A robot's left hand closes from two halves; this is the palm half, which carries the thumb. The datum is on the forearm's axis, 112 mm above the wrist tube's lower end: x away from the palm, y back, z up.

- Wrist tube Ø40 with flats at x = -17.5 and M2.5 threads at y = ±5.5, z = -105.
- Thumb servo, 8 x 13 x 46.5 mm, in x = -24 to -16. Its pivot is at y = -41.5, z = -135, and its body runs backward, rising 12°. Two M2 threads face the palm side, 19 and 34 mm from the pivot. Peak torque 0.8 N m.
- Four finger servos, 8 mm wide, at y = -26, -8, 10 and 28, reach x = -6.5. They run from z = -181.5 to -135, and their pivots, the knuckles, are at z = -175.
- The back half has posts for 2.9 mm tapping screws ending at x = 0, at y = -17 and 19, z = -157.
- The hand holds 2 kg. 3,000 a year.

Servo pockets, screw wells and a rounded palm in one light piece call for injection moulding. PC-ABS is tough enough for a hand that gets knocked, and black material needs no paint. The wall is 2 mm and the mould opens square to the palm.

The thumb's servo lies under a hood, the ball of the thumb. The hood is open at the front, so the servo slides in with its thumb already on. Its sides lean 7° to leave the mould, and its pocket closes to about 0.2 mm a side at the floor, so that the pocket's walls stop the servo from twisting if the two screws slip. The hood is 4 mm thick over the servo, which sinks the M2 heads and leaves 1.8 mm under them.

Slots 9.2 mm wide give the finger servos room at the knuckles. Screws at the wrist flats and two between the fingers hold the halves together.

CAD program (FreeCAD, mm):

```python
"""Left palm inside."""

import FreeCAD as App
import Part
from FreeCAD import Vector
import math

SKIN = 2
SEAM = 0.2
DRAFT = 1.5
X, Y, Z = Vector(1, 0, 0), Vector(0, 1, 0), Vector(0, 0, 1)


def point(axis, u, v, w):
    """The point at w along the axis; u and v are the other two coordinates in the order x, y, z."""
    return Vector(*{"x": (w, u, v), "y": (u, w, v), "z": (u, v, w)}[axis])


def peg(u, v, d, w0, w1, draft=DRAFT):
    """A round post along x, of diameter d at w0, that narrows toward w1 (widens, with a negative draft)."""
    length = abs(w1 - w0)
    return Part.makeCone(d / 2, d / 2 - length * math.tan(math.radians(draft)), length, Vector(w0, u, v), Vector(w1 - w0, 0, 0))


def belt(axis, circles, w, grow=0.0):
    """The outline that runs anticlockwise round circles (u, v, r), moved out by grow."""
    circles = [(u, v, r + grow) for u, v, r in circles]
    normals = []
    for (u, v, r), (p, q, s) in zip(circles, circles[1:] + circles[:1]):
        normals.append(math.atan2(q - v, p - u) - math.acos((r - s) / math.hypot(p - u, q - v)))

    def on(c, a):
        return point(axis, c[0] + c[2] * math.cos(a), c[1] + c[2] * math.sin(a), w)

    edges = []
    for k, c in enumerate(circles):
        a, b = normals[k - 1], normals[k]
        sweep = (b - a) % math.tau
        edges.append(Part.Arc(on(c, a), on(c, a + sweep / 2), on(c, b)).toShape())
        edges.append(Part.LineSegment(on(c, b), on(circles[(k + 1) % len(circles)], b)).toShape())
    return Part.Wire(edges)


def pad(axis, circles, w0, w1, draft=DRAFT):
    """A prism on a belt at w0 that narrows toward w1 (widens, with a negative draft)."""
    grow = -abs(w1 - w0) * math.tan(math.radians(draft))
    return Part.makeLoft([belt(axis, circles, w0), belt(axis, circles, w1, grow)], True, True)


def rounded(u0, u1, v0, v1, r):
    """The circles of a rectangle with round corners."""
    return [(u0 + r, v0 + r, r), (u1 - r, v0 + r, r), (u1 - r, v1 - r, r), (u0 + r, v1 - r, r)]


def quadrant(wide, deep, n):
    """A fine run of points from (wide, 0) to (0, deep)."""
    angles = [math.pi / 2 * k / 200 for k in range(200)]
    return [(wide * math.cos(t) ** (2 / n), deep * math.sin(t) ** (2 / n)) for t in angles] + [(0, deep)]


def lengths(steps):
    """The running total of the steps, from 0."""
    run = [0]
    for step in steps:
        run.append(run[-1] + step)
    return run


def place_in(run, s):
    """The index of the step in which s lies, and the share of that step."""
    i = min(sum(r <= s for r in run), len(run) - 1) - 1
    return i, (s - run[i]) / (run[i + 1] - run[i])


def spline(fine, steps):
    """A cubic spline through evenly spaced points of a fine run, with the run's directions at its ends."""
    run = lengths((b - a).Length for a, b in zip(fine, fine[1:]))
    step = run[-1] / steps
    points = []
    for k in range(steps + 1):
        i, t = place_in(run, step * k)
        points.append(fine[i] + (fine[i + 1] - fine[i]) * t)

    # the slopes at the points, for a continuous curvature
    slopes, weights = [(fine[1] - fine[0]).normalize() * step], [0]
    for k in range(1, steps):
        weight = 1 / (4 - weights[-1])
        slopes.append(((points[k + 1] - points[k - 1]) * 3 - slopes[-1]) * weight)
        weights.append(weight)
    slopes.append((fine[-1] - fine[-2]).normalize() * step)
    for k in range(steps - 1, 0, -1):
        slopes[k] = slopes[k] - slopes[k + 1] * weights[k]

    poles = [points[0], points[0] + slopes[0] * (1 / 3)]
    for k in range(1, steps):
        bend = (points[k + 1] - points[k]) * 6 - slopes[k] * 4 - slopes[k + 1] * 2
        poles.append(points[k] - bend * (1 / 6))
    poles += [points[-1] - slopes[-1] * (1 / 3), points[-1]]
    curve = Part.BSplineCurve()
    curve.buildFromPolesMultsKnots(poles, [4] + [1] * (steps - 1) + [4], [float(k) for k in range(steps + 1)], False, 3)
    return curve.toShape()


def section(row, parting, lean, shear):
    """The half of a section that stands on the parting, leaning in by the draft."""
    u, a0, a1, b0, b1, n0, n1, mid = row

    def half(side, b, n):
        wide, deep = abs(a0 - parting), abs(b - mid)
        return [Vector(parting - p, mid + side * q * (1 - min(lean * p / deep, 0.6 * p / wide)), u + shear * p)
                for p, q in quadrant(wide, deep, n)]

    points = half(-1, b0, n0)[::-1] + half(1, b1, n1)[1:]
    return Part.Wire([spline(points, 16), Part.LineSegment(points[-1], points[0]).toShape()])


def crown(row, depth, na, nb):
    """Rows that close the body over depth beyond a row. na, nb: how square it ends in a and in b (2 is round)."""
    u, a0, a1, b0, b1, *rest = row
    a, b = (a0 + a1) / 2, (b0 + b1) / 2
    out = []
    for t in (0.25, 0.5, 0.7, 0.83, 0.92):
        f, g = (1 - t ** na) ** (1 / na), (1 - t ** nb) ** (1 / nb)
        out.append((u + depth * t, a + (a0 - a) * f, a + (a1 - a) * f, b + (b0 - b) * g, b + (b1 - b) * g, *rest))
    return out


def fine_rows(rows):
    """Rows at steps of about half a millimetre, on curves that pass through the given ones and never overshoot them."""
    steps = [row_step(a, b) for a, b in zip(rows, rows[1:])]
    rates = [[(v - u) / h for u, v in zip(a, b)] for a, b, h in zip(rows, rows[1:], steps)]
    slopes = [rates[0], *([2 * p * q / (p + q) if p * q > 0 else 0 for p, q in zip(a, b)] for a, b in zip(rates, rates[1:])), rates[-1]]
    out = []
    for k, h in enumerate(steps):
        count = math.ceil(2 * h)
        for t in (i / count for i in range(count)):
            out.append([(1 + 2 * t) * (1 - t) ** 2 * a + t * (1 - t) ** 2 * h * p + t * t * (3 - 2 * t) * b + t * t * (t - 1) * h * q
                        for a, b, p, q in zip(rows[k], rows[k + 1], slopes[k], slopes[k + 1])])
    return [*out, list(rows[-1])]


def row_step(a, b):
    return math.hypot(b[0] - a[0], max(abs(v - u) for u, v in zip(a[1:5], b[1:5])))


def hollowed(rows, wall, past):
    """The rows of the room inside a wall. It ends inside the closed lower end and runs past the open upper one."""
    out = []
    for r in rows:
        if r[0] >= rows[0][0] + wall * 1.15:
            near = [(s, math.sqrt(max(wall * wall - (s[0] - r[0]) ** 2, 0))) for s in rows if r[0] - wall < s[0] <= r[0] + wall]
            out.append([r[0], *(max(s[i] + w for s, w in near) if i % 2 else min(s[i] - w for s, w in near) for i in (1, 2, 3, 4)), *r[5:]])
    a, b = out[-1], out[-7]
    return out + [[v + (v - u) * past / abs(a[0] - b[0]) for v, u in zip(a, b)]]


def skin(rows, wall=0, step=9):
    """A smooth solid through rows, on one side of a parting, or the room inside its wall."""
    rows = sorted((*r, (r[3] + r[4]) / 2) for r in rows)
    fine = fine_rows(rows)
    if wall:
        fine = hollowed(fine, wall, 1.5)
    run = lengths(row_step(a, b) for a, b in zip(fine, fine[1:]))
    slope, base = math.tan(math.radians(DRAFT)), 1.5 if wall else 0.5
    count = max(round(run[-1] / step), 6)
    wires = []
    for k in range(count + 1):
        s = run[-1] * k / count
        i, t = place_in(run, s)
        row = [a + (b - a) * t for a, b in zip(fine[i], fine[i + 1])]
        wires.append(section(row, base, slope, slope * max(0, 1 - s / 45)))
    return Part.makeLoft(wires, True, False, False, 8)


def shaped(solid, plus=(), less=()):
    for extra in plus:
        solid = solid.fuse(extra)
    for gone in less:
        solid = solid.cut(gone)
    return solid


COVER_SCREW, COVER_FLOOR, TAPPING = 2.5, 1.8, 2.9

PALM_ROWS = [(-98, -23, 23, -22.7, 22.7, 2.05, 2.05), (-111.5, -22.9, 22.9, -26, 26, 2.2, 2.2), (-126, -17.5, 18, -34, 36, 3, 3), (-146, -13, 13.5, -36.5, 38.5, 4.2, 4.2), (-161.5, -11.5, 12, -36.5, 38.5, 4.6, 4.6)]
PALM_ROWS += crown(PALM_ROWS[-1], -6.3, 4, 6)
CORE_LAND = 18.5
CUFF_STUDS = [(y, -105, -(CORE_LAND - 1), COVER_SCREW) for y in (-5.5, 5.5)]
SERVO_HALF, SERVO_Y, SERVO_LENGTH, SERVO_SIDE_HOLES = 6.5, (0.2, 8.2), 46.5, (19, 34)
FINGER_PITCH = 18
KNUCKLE_Z = -175
FINGER_Y = [FINGER_PITCH * (k - 1.5) - 3.2 for k in range(4)]
THUMB_PLACE = App.Placement(Vector(-24.2, -41.5, -135), App.Rotation(X, 12) * App.Rotation(Z, X, Y))
SERVO_MID = sum(SERVO_Y) / 2
THUMB_STUDS = [(p.y, p.z, p.x, 2) for z in SERVO_SIDE_HOLES for p in [THUMB_PLACE.multVec(Vector(0, SERVO_Y[0], z))]]
PALM_POSTS = [(FINGER_Y[k] + SERVO_MID + FINGER_PITCH / 2, -157) for k in (0, 2)]
PLATE_RISE = 1
HAND_PLATE = [(3, -143, 5), (24, -144, 4), (20, -124, 4), (11, -116, 4), (6, -118, 4)]


def thenar():
    """The ball of the thumb, a hood over its servo, and the room in it. The servo slides in from the front."""
    room, near, far, depth = SERVO_HALF + 0.25, 11.5, SERVO_LENGTH - SERVO_HALF, 24.7
    hood = pad("y", [(0, far - 2, room + 5.5), (0, near - 6, room + 5.5)], depth, -4.2, 7)
    hood = hood.makeFillet(4.5, [e for e in hood.Edges if abs(e.CenterOfMass.y + 4.2) < 0.01])
    end = Part.makeBox(100, 100, 100, Vector(-50, -50, near - 100))
    end.rotate(Vector(0, 0, near), X, -3)
    hood = hood.cut(end)
    slot = pad("y", rounded(-room - 1.3, room + 1.3, near - 10, far + 4, 1.5), 26, -0.2, 3)
    return hood.transformed(THUMB_PLACE.toMatrix()), slot.transformed(THUMB_PLACE.toMatrix())


def palm_inside():
    """The thumb's servo is screwed to the palm."""
    top, under = skin(PALM_ROWS, step=3.5), skin(PALM_ROWS, SKIN, step=3.5)
    slots = [pad("x", rounded(y + SERVO_Y[0] - 0.6, y + SERVO_Y[1] + 0.6, KNUCKLE_Z, KNUCKLE_Z + 14, 2), 1.2, -(SERVO_HALF + 0.25), 2) for y in FINGER_Y]
    plate = top.translated(Vector(-PLATE_RISE, 0, 0)).common(pad("x", HAND_PLATE, -6, -27))
    hood, room = thenar()

    # studs (u, v, w, d): a sunk boss that lands at w, for a screw from outside
    studs = CUFF_STUDS + THUMB_STUDS + [(u, v, 0, TAPPING) for u, v in PALM_POSTS]
    wells = [peg(u, v, 2 * d + 0.4, w - COVER_FLOOR, w - 95, -0.75) for u, v, w, d in studs]
    bosses = [peg(u, v, 2 * d + 3.4, w, w - 95, -0.75) for u, v, w, d in studs]
    pins = [peg(u, v, d + 0.5, w + 0.5, w - COVER_FLOOR - 0.5, 1) for u, v, w, d in studs]

    top = shaped(top, [plate, hood], wells)
    under = shaped(shaped(under, [*slots, room], bosses), pins)
    past_parting = Part.makeBox(100, 200, 200, Vector(-SEAM, -100, -250))
    return shaped(top, less=[past_parting, under])


result = palm_inside()
Part.show(result)
```
